- One side of a triangle in a welded steel lifting frame. It ties the frame's cross tube to the top of a post that an actuator pushes.
- Datum: middle of the cross tube's top face. The tube is 35 mm wide front to back, with edges rounded to 3 mm.
- Upper end: meets the front face of a 25 mm square post, at a point 244 mm behind and 262 mm above the datum. The post leans forward, 52° from the frame's plane.
- Two 5 mm side plates, 25 mm apart, run from the post over the upper end of this part and carry the actuator's pin.
- Load: with the arm jammed, 1,718 N m about the frame's pivot; this part's line passes 346 mm from it, so 5.0 kN, pull or push. With the arm fully raised, the pull or push is only 1.9 kN, but the actuator's 7.5 kN passes 33.5 mm from the point where the middle lines of this part and the post meet, and bends that joint with 251 N m.
- Outdoors, painted. 40 a year.

Pull and push along a straight line, with some bending from the top, call for a plain tube with both ends cut to fit. I saw it from S355 square tube and weld it to the steel round it.

The side plates settle the width. They are 25 mm apart, so a 25 mm tube fits flush between them. With a 2 mm wall and rounded corners it has 181 mm² of section, and 5.0 kN gives 28 MPa. Bending asks more: if this part took all 251 N m, its section modulus of 1,270 mm³ would give 198 MPa, and the 1.9 kN adds 10. The steel yields at 355 MPa, so 208 holds, and at 358 mm long it won't buckle.

It rises at 47° from the cross tube. The lower end is therefore cut 43° from square, and its 34 mm footprint just stays on the 35 mm tube; its ends lie over the rounded edges, where the weld fills the gap. At the post the cut is 9° from square.

Welding closes both ends, and trapped air would blow through the last bit of seam. A 3 mm vent in one side wall, 60 mm from the lower end, lets it out.

The part in CadQuery (millimetres):

```python
"""King brace. It lies along X: the brief's datum is the origin, the upper end is at +X, and +Y is the side that faces down and back."""

import cadquery as cq
from math import cos, radians, sin, tan

TUBE = 25
TUBE_WALL = 2
FOOT_TUBE = 40
CROSS_AT = 462
POST_FOOT = (3, FOOT_TUBE / 2)
POST_RISE = 52
BRACE_RISE = 47
VENT_D = 3
BRACE_L = ((CROSS_AT - POST_FOOT[0]) * sin(radians(POST_RISE)) + (POST_FOOT[1] - TUBE / 2) * cos(radians(POST_RISE)) - TUBE / 2) / sin(radians(POST_RISE + BRACE_RISE))
BRACE_CUT = (TUBE, TUBE, TUBE_WALL, 0, BRACE_L, 90 - BRACE_RISE, 90 - POST_RISE - BRACE_RISE)


def make_box_tube(width, height, wall, start, end, start_mitre, end_mitre):
    first, last = (width / 2 * tan(radians(m)) for m in (start_mitre, end_mitre))
    mitred = (
        cq.Workplane("XY")
        .polyline([(start - first, -width / 2), (end - last, -width / 2), (end + last, width / 2), (start + first, width / 2)])
        .close()
        .extrude(height, both=True)
    )
    return (
        cq.Workplane("YZ", origin=(start - width, 0, 0))
        .rect(width, height)
        .extrude(end - start + 2 * width)
        .edges("|X")
        .fillet(wall)
        .faces(">X")
        .workplane(origin=(0, 0, 0))
        .rect(width - 2 * wall, height - 2 * wall)
        .cutThruAll()
        .intersect(mitred)
    )


cut = BRACE_CUT
vent = (60, 0)

result = (
    make_box_tube(*cut)
    .copyWorkplane(cq.Workplane("XY", origin=(0, 0, cut[1] / 2)))
    .pushPoints([vent])
    .hole(VENT_D, cut[2])
)
```
